- Top fitting of a drone's swinging leg. Datum: pivot axis; x outward, y up along the leg, leg down.
- Pivot: 6 mm shaft between plates 38 mm apart.
- Leg: 24.9 mm tube, axis at x = -10, upper end at y = -17. It must be removable.
- Drive link: 4 mm pin, 28 mm from the pivot at 135 degrees from x. The link's fork has a 5 mm slot.
- A 1.2 mm spring wire runs down the outer side. Its inner edge passes x = 8 at y = -42 and needs a rest there.
- Hard landing: 108 N upward at the skid, 370 mm down a leg splayed 25 degrees; the link pulls 580 N.
- Yearly: 2,000.

Pivot, horn, tube clamp and wire rest lie in different directions, and 2,000 a year justifies a die. I cast them as one piece in aluminium A380, with a slide for the tube's bore, then finish the holes.

The socket is 30 mm outside and 25 mm inside, with 31 mm of depth for the tube. A 1.5 mm saw slit runs up one side for about 20 mm, and an M3 screw through a 10 mm lug closes it. Above the slit the bore stays a closed ring.

The pivot boss is 37.7 mm wide, leaving 0.3 mm of end play. The horn is 4.6 mm thick for the 5 mm fork. Round its 4.05 mm hole, an 11 mm eye sees 580 / (6.95 x 4.6) = 18 MPa. Ribs join horn and boss to the socket, and a small pad meets the spring wire at x = 8.

CAD program (CadQuery, mm):

```python
"""Leg socket."""

import math
import cadquery as cq

LEAD_IN = 0.4
CLEAR = {2.5: 2.7, 3: 3.2, 4: 4.2}


def polar(r, angle):
    return r * math.cos(math.radians(angle)), r * math.sin(math.radians(angle))


TUBE_D = 25
SPLAY = 25
LEG_X = -10
GEAR_W = 38
GEAR_SHAFT_D = 6
HORN = 28
HORN_ANGLE = 160
EYE_D = 4.05
HORN_T = 4.6
HORN_EYE = 11
SOCKET_D, SOCKET_TOP, SOCKET_FLOOR, SOCKET_MOUTH = 30, -14, -17, -48
SOCKET_LUG, LUG_W, SLIT = (LEG_X - 17.5, -42.5), 10, 1.5
SOCKET_W = GEAR_W - 0.3
SAW_D = 50
SOCKET_SAW = (LEG_X - 27, -50)
REST_PAD = (5, -42, 3)  # centre and radius


def tangent_angle(a, b):
    """Where a line that runs counterclockwise from circle a to circle b touches both."""
    (x0, y0, r0), (x1, y1, r1) = a, b
    return math.degrees(math.atan2(y1 - y0, x1 - x0) - math.acos((r0 - r1) / math.hypot(x1 - x0, y1 - y0)))


def belt(*circles):
    """The outline round circles (x, y, r) that are listed counterclockwise."""
    touch = [tangent_angle(a, b) for a, b in zip(circles, circles[1:] + circles[:1])]

    def on(circle, angle):
        dx, dy = polar(circle[2], angle)
        return circle[0] + dx, circle[1] + dy

    wire = cq.Workplane("XY").moveTo(*on(circles[0], touch[-1]))
    for k, circle in enumerate(circles):
        start, end = touch[k - 1], touch[k]
        wire = wire.threePointArc(on(circle, start + (end - start) % 360 / 2), on(circle, end))
        wire = wire.lineTo(*on(circles[(k + 1) % len(circles)], end))
    return wire.close()


def turned(points):
    """A solid of revolution about the axis of the leg."""
    return cq.Workplane("XY").polyline(points).close().revolve(360, (LEG_X, 0), (LEG_X, 1))


def level(z, at=(0, 0)):
    return cq.Workplane("XY", origin=(*at, z))


def socket_blank():
    horn = polar(HORN, HORN_ANGLE - SPLAY)
    socket = turned([
        (LEG_X, SOCKET_MOUTH),
        (LEG_X + SOCKET_D / 2, SOCKET_MOUTH),
        (LEG_X + SOCKET_D / 2, SOCKET_TOP - 1),
        (LEG_X, SOCKET_TOP + 0.5),
    ])
    half = (
        cq.Workplane("XY").circle((GEAR_SHAFT_D + 4.4) / 2).extrude(SOCKET_W / 2, taper=1.2)
        .union(belt((0, 0, 3.8), (*horn, 4)).extrude(HORN_T / 2, taper=3))
        .union(level(0, horn).circle(HORN_EYE / 2).extrude(HORN_T / 2, taper=3))
        .union(belt((*horn, 3.6), (-21, SOCKET_TOP - 0.5, 2), (-2, SOCKET_TOP - 0.5, 2)).extrude(2, taper=4))
        .union(belt((-0.5, -2, 2.4), (-5, SOCKET_TOP - 0.4, 2.4)).extrude(11, taper=1.5))
        .union(belt((*SOCKET_LUG, 4), (SOCKET_LUG[0] + 6, SOCKET_LUG[1], 4)).extrude(LUG_W / 2, taper=2.5))
        .union(belt(REST_PAD, (1, REST_PAD[1], 4.5)).extrude(2, taper=3))
    )
    return socket.union(half).union(half.mirror("XY"))


blank = socket_blank()
horn_eye = polar(HORN, HORN_ANGLE - SPLAY)
tube = turned([
    (LEG_X, SOCKET_MOUTH),
    (LEG_X + TUBE_D / 2 + LEAD_IN, SOCKET_MOUTH),
    (LEG_X + TUBE_D / 2, SOCKET_MOUTH + LEAD_IN),
    (LEG_X + TUBE_D / 2, SOCKET_FLOOR),
    (LEG_X, SOCKET_FLOOR),
])
saw = level(-SLIT / 2, SOCKET_SAW).circle(SAW_D / 2).extrude(SLIT)

result = (
    blank.cut(tube)
    # gear shaft and horn eye
    .copyWorkplane(level(GEAR_W / 2))
    .pushPoints([(0, 0)])
    .cskHole(GEAR_SHAFT_D, GEAR_SHAFT_D + 2 * LEAD_IN, 90, GEAR_W)
    .copyWorkplane(level(HORN_T / 2))
    .pushPoints([horn_eye])
    .cskHole(EYE_D, EYE_D + 2 * LEAD_IN, 90, HORN_T)
    # clamp screw: clearance above the slit, thread below it
    .copyWorkplane(level(LUG_W / 2))
    .pushPoints([SOCKET_LUG])
    .hole(CLEAR[3], LUG_W / 2)
    .copyWorkplane(level(-SLIT / 2))
    .pushPoints([SOCKET_LUG])
    .hole(3, (LUG_W - SLIT) / 2)
    .cut(saw)
)
```
